The outlet of a solar branch connector receives the plug of a cable connector. Measure from the end face of the neck that it stands on.

- Neck: V-0 polycarbonate, 17.2 mm outside; seat 13.6 mm across, two keys 1.5 mm wide starting 2 mm down, in the plane of the latch arms. Permanent, watertight joint.
- A live 4 mm pin comes through the neck and ends at 26.5 mm. It must be centred, and lie 11.5 mm inside the mouth.
- Mating plug: nose 8 mm across, 7.5 mm over the two flats that face its latch arms, 22.5 mm long from its shoulder, which stops on the mouth. Its O-ring measures 10.4 mm outside and needs a 9.7 mm bore, 5 mm deep.
- The plug's two latch arms are 6.5 mm wide with outer faces 7.8 mm off the axis. Their barbs reach 8.4 mm, with square backs 7.8 mm from the shoulder; the tips end at 10.5 mm.
- The plug may enter only with its arms in line, must hold 50 N, and is released by a tool from outside.
- V-0, outdoors, -40 to +90 °C. Yearly need: 200,000.

With the pin's tip at 26.5 mm and 11.5 mm of cover, the mouth falls at 38 mm. The piece is injection moulded in V-0 polycarbonate, which can be welded to the neck. One slide from the mouth forms the bore and both latch channels, and the mould halves form the side pockets and notches.

The mouth is 9.7 mm, flared at 20° to 10.6 mm so that the O-ring enters without being cut. Behind it an 8.1 mm bore runs to 23 mm deep, half a millimetre more than the nose. Flats 7.6 mm apart let the nose in only within a few degrees of the right angle.

At the bore's floor a 2 mm wall with a 4.3 mm hole centres the pin.

Each latch channel is 7 mm wide and passes under a bridge 7.5 mm long. The barbs spring out behind it with 0.3 mm of axial play and catch by 0.5 mm. The notches there are open to the outside, so the tool can press the barbs in.

The part in CadQuery (millimetres):

```python
"""Socket."""

import cadquery as cq
from math import radians, tan

BODY_D = 18.8
NECK_D = 17.2
WALL = 2
DRAFT, CORE_DRAFT, EDGE, BREAK, CORNER_R, BLEND_R = 1, 0.5, 0.3, 0.2, 0.6, 1.5
SPIGOT_D, SPIGOT_L, SPIGOT_BORE, SPIGOT_PLAY, CORED_L = 13.5, 4, 10.8, 0.1, 4.5
KEY_W, KEY_H, KEY_AT, KEY_PLAY = 1.5, 1.5, 2, 0.2
SHEAR = 0.2
SHEAR_L = 1.2
BEAD_H = 0.4
SEAT_D = SPIGOT_D + SPIGOT_PLAY
COLLAR_L, BARREL_D, BARREL_END, BARREL_RUNOUT = 2.5, 13.4, 10.5, 1.5
POCKET_Y, POCKET_H, POCKET_RIB = 6, 1.7, 2
CONE_END = 5.5
NOSE_D = 8
STEP_D = 9.2
ARM_W = 6.5
ARM_Y = 7.8
SOCKET_L, SOCKET_W, SHROUD_D, SOCKET_POCKETS = 38, 11.2, 12, [(6.3, 13), (14.2, 23.4)]
BRIDGE_L, NOTCH_L, NOTCH_Y, NOTCH_R = 7.5, 5.9, 5.9, 0.8
CHANNEL_W, CHANNEL_Y = ARM_W + 0.5, ARM_Y + 0.1
MOUTH_D, MOUTH_L, BORE_D, BORE_ENTRY_D, BORE_L, FUNNEL_L, PIN_GUIDE = 9.7, 5, 8.1, 8.25, 23, 1, 4.3
BORE_FLATS, ENTRY_FLATS = 7.6, 7.75  # they key on a plug's nose, so that it enters only with its arms at the channels
LEAD_L, LEAD_ANGLE = 1.2, 20  # lead-in for the O-ring and the latch arms


def rise(length, angle=DRAFT):
    return length * tan(radians(angle))


def turned(*corners):
    """A round solid about Z through corners (diameter, z), or (diameter, z, blend radius)."""
    start, end = (0, corners[0][1]), (0, corners[-1][1])
    half = cq.Sketch().polygon([start, *[(d / 2, z) for d, z, *_ in corners], end, start])
    for d, z, radius in (corner for corner in corners if len(corner) == 3):
        half = half.reset().vertices(cq.selectors.NearestToPointSelector((d / 2, z, 0))).fillet(radius)
    return cq.Workplane("XZ").placeSketch(half.reset()).revolve(360, (0, 0, 0), (0, 1, 0))


def collar():
    """The corners of the socket's spigot, shear step, weld bead and collar."""
    bead_d, step_d, end_d = (SEAT_D + NECK_D) / 2, SEAT_D + 2 * SHEAR, SPIGOT_D - 2 * rise(SPIGOT_L, CORE_DRAFT)
    return [(end_d - 2 * BREAK, -SPIGOT_L), (end_d, BREAK - SPIGOT_L), (SPIGOT_D, -SHEAR_L - BREAK), (step_d, -SHEAR_L), (step_d, 0),
            (bead_d - 2 * BEAD_H, 0), (bead_d, -BEAD_H), (bead_d + 2 * BEAD_H, 0),
            (BODY_D, 0, CORNER_R), (BODY_D, COLLAR_L, EDGE)]


def keys(depth, play=0):
    """The neck's two keys, which set the socket's angle; with play, their notches in its spigot."""
    draft = 2 * rise(depth, CORE_DRAFT)
    return (
        cq.Workplane("XY", origin=(0, 0, play - KEY_AT - depth))
        .rarray(1, SPIGOT_D, 1, 2)
        .rect(KEY_W + play + draft, 2 * KEY_H + draft)
        .extrude(depth, taper=CORE_DRAFT)
    )


def cored_spigot():
    """The corners of the hollow in the socket's neck end."""
    return [(SPIGOT_BORE, -SPIGOT_L), (SPIGOT_BORE - 2 * rise(SPIGOT_L + CORED_L), CORED_L, CORNER_R), (NOSE_D, CONE_END, CORNER_R)]


def flat_sided(width):
    """The section of the socket: a circle between two flats."""
    return (
        cq.Sketch()
        .circle(BODY_D / 2)
        .rect(width, 2 * BODY_D, mode="i")
        .vertices()
        .fillet(CORNER_R)
        .reset()
    )


def core(width, height, radius, length, origin, corners=None):
    """A core along X with rounded corners, which widens by its draft from the origin outwards."""
    ends = [
        cq.Sketch()
        .rect(width + 2 * draft, height + 2 * draft)
        .vertices(corners)
        .fillet(radius + draft)
        .reset()
        .moved(cq.Location((0, 0, x)))
        for x, draft in ((0, 0), (length, rise(length, CORE_DRAFT)))
    ]
    return cq.Workplane("YZ", origin=origin).placeSketch(*ends).loft(ruled=True)


def pockets(spans):
    """Coring in both flat sides of the socket, above and below the bore."""
    cores = cq.Workplane("XY")
    for start, end in spans:
        cores = cores.union(core(POCKET_H, end - start, EDGE, BARREL_D / 2, (POCKET_RIB / 2, POCKET_Y, (start + end) / 2)))
    return cores.mirror("XZ", union=True).mirror("YZ", union=True)


def latch_channels():
    """The two passages for a plug's arms, from their flared mouths under the bridges."""
    sections = []
    for z, flare in ((0, 0), (BRIDGE_L - LEAD_L, 0), (BRIDGE_L, rise(LEAD_L, LEAD_ANGLE))):
        draft = 2 * rise(z, CORE_DRAFT)
        section = cq.Sketch().rect(CHANNEL_W + draft + 2 * flare, CHANNEL_Y - NOTCH_Y + draft)
        sections.append(section.moved(cq.Location((0, 0, z))))
    return (
        cq.Workplane("XY", origin=(0, (CHANNEL_Y + NOTCH_Y) / 2, SOCKET_L - BRIDGE_L))
        .placeSketch(*sections)
        .loft(ruled=True)
        .mirror("XZ", union=True)
    )


def socket_bore():
    """The room round the pin, the wall that centres it, and the keyed bore and sealing mouth for a plug."""
    floor, mouth = SOCKET_L - BORE_L, SOCKET_L - MOUTH_L
    bore = turned(*cored_spigot(), (NOSE_D - 2 * rise(floor), floor - WALL - FUNNEL_L), (PIN_GUIDE, floor - WALL), (PIN_GUIDE, floor),
                  (BORE_D, floor, EDGE), (BORE_ENTRY_D, mouth),
                  (MOUTH_D, mouth + EDGE), (MOUTH_D, SOCKET_L - LEAD_L), (MOUTH_D + 2 * rise(LEAD_L, LEAD_ANGLE), SOCKET_L))
    back = ENTRY_FLATS / 2 + EDGE
    flats = (
        cq.Workplane("YZ")
        .polyline([(BORE_FLATS / 2, floor), (back, floor), (back, mouth), (ENTRY_FLATS / 2, mouth - 2 * EDGE)])
        .close()
        .extrude(BORE_D / 2, both=True)
        .mirror("XZ", union=True)
    )
    return bore.cut(flats)


shroud = cq.Workplane("XY", origin=(0, 0, COLLAR_L / 2)).circle(SHROUD_D / 2).extrude(SOCKET_L - COLLAR_L / 2)
socket = (
    cq.Workplane("XY", origin=(0, 0, COLLAR_L / 2))
    .placeSketch(flat_sided(SOCKET_W))
    .extrude(SOCKET_L - COLLAR_L / 2)
    .union(shroud)
    .faces(">Z")
    .edges()
    .chamfer(BREAK)
    .union(turned(*collar(), (BARREL_D, COLLAR_L, CORNER_R), (BARREL_D, BARREL_END, BLEND_R), (STEP_D, BARREL_END + 2 * BARREL_RUNOUT)))
    .cut(keys(SPIGOT_L, KEY_PLAY))
    .cut(pockets(SOCKET_POCKETS))
)

# Notches in which the barbs catch and the release tool reaches them
notch = core(
    BODY_D / 2, NOTCH_L, NOTCH_R, SHROUD_D / 2,
    (0, NOTCH_Y + BODY_D / 4, SOCKET_L - BRIDGE_L - NOTCH_L / 2),
    corners="<Y",
).mirror("YZ", union=True)
socket = socket.cut(notch).cut(notch.mirror("XZ"))

socket = socket.cut(latch_channels()).cut(socket_bore())

result = socket
```
